Outside the body of a walking robot, this part hangs a hip servo, shaft up. Datum: shaft axis, x outward, z = 0 on the upper face of the servo's ears.

Servo: case 40.7 × 19.7, centred at x −10, down to z −29. Ear holes for M3 at x −34.25 and 14.25, y ±5; a rib 1.8 wide and 2 high on each ear. Its lead leaves the outer end at z −26.8 and must turn down near x 18.5.

Body: a wall at x −41.2 with a through pocket 12.4 wide, z −2.2 to 5.8, crossed by an M3 screw at x −45.5, z 2. A plate arm lies at z −29.6, with M3 screws at x 14.5, y ±8.5. A notch 7 wide, from x 16.5 to the arm's end, passes the lead.

The turning leg passes above z 10 and outside a radius of 31. Its foot pushes up with 10.5 N, 74 mm out. We need thirty holders a year.

The foot's push tries to tip the servo up: 10.5 N × 115 mm about the wall, or just under 40 N at each of two grips 33 mm apart. The holder is an angle: a 5.6 mm top plate with a tongue for the wall, and a leg down to the plate arm. It is PLA, printed on its side, so that the layers run round the corner and along the tongue.

Alone, a leg of 3.8 mm would bend about 0.6 mm under 40 N. So a lip at its foot bears on the end of the servo's case, which carries the pull instead.

The lip has a 9 mm gap for the lead, and a guard outside it turns the lead down. The ear screws are sunk, with 2.6 mm left under their heads, so no head stands above z 5.6. The tongue holds an insert for the cross screw; two bosses hold those for the arm.

The part in build123d (millimetres):

```python
"""Hip holder."""

from build123d import *

UP = (Align.CENTER, Align.CENTER, Align.MIN)
SERVO_L = 40.7
SERVO_MID = -10
SERVO_END = SERVO_MID + SERVO_L / 2
EAR_L = 54
EAR_PITCH = (48.5, 10)
EAR_HOLES = [(SERVO_MID + i * EAR_PITCH[0] / 2, j * EAR_PITCH[1] / 2) for i in (1, -1) for j in (1, -1)]
EAR_RIB_W, EAR_RIB_H = 1.8, 2  # a stiffening rib on each ear
WINDOW_L, WINDOW_W = 41.2, 20.3
M3_CLEAR = 3.4
M3_HEAD_CLEAR = 6.2
INSERT_D = 4
PLAY = 0.2
LEAD_IN = 0.5
HOLDER_IN, HOLDER_OUT, HOLDER_W, HOLDER_T = -41, 21.5, 30, 5.6
HOLDER_LEG_T, HOLDER_BOTTOM, LIP_X, LIP_T, LIP_GAP = 3.8, -27, 9, 3, 9
EAR_GRIP = 2.6  # what the holder keeps under the sunk heads of the ear screws
GUARD_T = 1.8
GUARD_W = 9
FOOT_SCREWS = [(14.5, 8.5), (14.5, -8.5)]
FOOT_BOSS_D = 8
TONGUE_IN, TONGUE_W, TONGUE_BOTTOM = -49.5, 12, -2
PIN_X = -45.5
PIN_Z = 2
FLOOR = -29.6


def both_sides(points):
    """A closed outline from its half at +x."""
    return [*points, *((-x, y) for x, y in reversed(points))]


def span(x0, x1, y0, y1, z0, z1):
    """A box between six faces."""
    return Solid.make_box(x1 - x0, y1 - y0, z1 - z0, Plane((x0, y0, z0)))


def ear_ribs(grow=0):
    """The ribs on a servo's ears; grown, the relief for them"""
    with BuildPart() as ribs:
        with BuildSketch(Pos(SERVO_MID, 0) * Plane.XZ):
            Polygon(*both_sides([(EAR_L / 2 + grow, 0), (EAR_L / 2 + grow, 0.5 + grow), (SERVO_L / 2, EAR_RIB_H + grow)]), align=None)
        extrude(amount=EAR_RIB_W / 2 + grow, both=True)
    return ribs.part


def servo_seat(thickness):
    """The window, the four counterbored screw holes and the relief for the ribs of a standard servo."""
    relief = ear_ribs(2 * PLAY)
    with BuildPart() as seat:
        with Locations((SERVO_MID, 0)):
            Box(WINDOW_L, WINDOW_W, thickness, align=UP)
        with BuildSketch(Pos(SERVO_MID, 0)):
            Rectangle(WINDOW_L + 2 * LEAD_IN, WINDOW_W + 2 * LEAD_IN)
        extrude(amount=LEAD_IN, taper=45)
        with Locations(*EAR_HOLES):
            Cylinder(M3_CLEAR / 2, thickness, align=UP)
            with Locations((0, 0, EAR_GRIP)):
                Cylinder(M3_HEAD_CLEAR / 2, thickness - EAR_GRIP, align=UP)
        add(relief)
    return seat.part


leg_x, half = HOLDER_OUT - HOLDER_LEG_T, HOLDER_W / 2
seat = servo_seat(HOLDER_T)
with BuildPart() as holder:
    with BuildSketch(Plane.XZ):
        Polygon((HOLDER_IN, 0), (leg_x, 0), (leg_x, HOLDER_BOTTOM + LIP_T), (LIP_X, HOLDER_BOTTOM + LIP_T), (LIP_X, HOLDER_BOTTOM),
                (HOLDER_OUT, HOLDER_BOTTOM), (HOLDER_OUT, HOLDER_T), (HOLDER_IN, HOLDER_T), align=None)
    extrude(amount=half, both=True)
    fillet(holder.edges().filter_by(Axis.Y).group_by(Axis.X)[-1], 1)
    fillet(holder.edges().filter_by(Axis.Y).filter_by(lambda e: abs(e.center().X - leg_x) + abs(e.center().Z) < 0.01), 0.7)
    with Locations(Pos(0, 0, FLOOR)), Locations(*FOOT_SCREWS):
        Cylinder(FOOT_BOSS_D / 2, HOLDER_BOTTOM - FLOOR, align=UP)
        Cylinder(INSERT_D / 2, HOLDER_BOTTOM + LIP_T - FLOOR, align=UP, mode=Mode.SUBTRACT)
    # The lip bears on the end of the servo's case, which so carries the plate arm's pull in place of the leg. Its gap passes the lead.
    add(span(0, SERVO_END, -WINDOW_W / 2, WINDOW_W / 2, FLOOR, -1), mode=Mode.SUBTRACT)
    add(span(0, leg_x, -LIP_GAP / 2, LIP_GAP / 2, FLOOR, -1), mode=Mode.SUBTRACT)
    # A guard closes the gap under the leg. It turns the lead down through the plate arm's notch, out of the turning leg's sweep
    with BuildSketch(Plane.YZ.offset(HOLDER_OUT)):
        flank = GUARD_W / 2 + HOLDER_BOTTOM - FLOOR
        Polygon(*both_sides([(GUARD_W / 2, FLOOR), (flank, HOLDER_BOTTOM), (flank, HOLDER_BOTTOM + LIP_T)]), align=None)
    extrude(amount=GUARD_T, dir=(-1, 0, 0))
    add(span(TONGUE_IN, HOLDER_IN, -TONGUE_W / 2, TONGUE_W / 2, TONGUE_BOTTOM, HOLDER_T))
    chamfer(holder.faces().sort_by(Axis.X)[0].edges(), 0.8)
    with Locations((PIN_X, 0, PIN_Z)):  # for the cross screw's insert, from either side
        Cylinder(INSERT_D / 2, TONGUE_W, rotation=(90, 0, 0), mode=Mode.SUBTRACT)
    add(seat, mode=Mode.SUBTRACT)

result = holder.part
```
